- Keeps a hinge pin from drifting sideways out of its fork in a prosthetic knee; one at each end of two pins, so 4,000 a year.
- Pin: 10 mm diameter, M4 thread on its axis, end flush with the floor of a recess.
- Recess: 15 mm across, with a 10 mm pin hole in its floor.
- From the pin's end to the nearest part outside it: 4 mm. Screw head included, everything stays inside that.
- Load: only the small side forces of a swinging damper.
- Sweat and rain; undone at service with a hexagon key.

A disc wider than the pin is enough, because it only has to catch the recess floor. At 14 mm it overlaps the 10 mm hole by 2 mm all round and drops into the 15 mm recess with 0.5 mm to spare.

An ordinary screw head on top would use up the 4 mm, so the M4 screw is countersunk. Its 8.96 mm cone is 2.33 mm deep; at 3 mm thick the disc keeps 0.67 mm of straight hole under it, and 1 mm stays free outside. I turn it from 7075 bar in one chucking, tumble it and anodise it against sweat. Both outer edges are chamfered.

The part in FreeCAD (millimetres):

```python
"""Pin cap."""

import FreeCAD as App
import Part
from FreeCAD import Vector

LEAD_IN = 0.5
PIN_CAP_D = 14
PIN_CAP_T = 3
PIN_CAP_HOLE = 4.3
PIN_CAP_SINK = 8.96


def turned(*points):
    """The outline (r, z) revolved about z."""
    outline = [Vector(x, 0, z) for x, z in points]
    face = Part.Face(Part.makePolygon(outline + outline[:1]))
    return face.revolve(Vector(0, 0, 0), Vector(0, 0, 1), 360)


r, hole, sink = PIN_CAP_D / 2, PIN_CAP_HOLE / 2, PIN_CAP_SINK / 2

result = turned((hole, 0), (r - 0.3, 0), (r, 0.3), (r, PIN_CAP_T - LEAD_IN), (r - LEAD_IN, PIN_CAP_T), (sink, PIN_CAP_T), (hole, PIN_CAP_T - sink + hole))
Part.show(result)
```
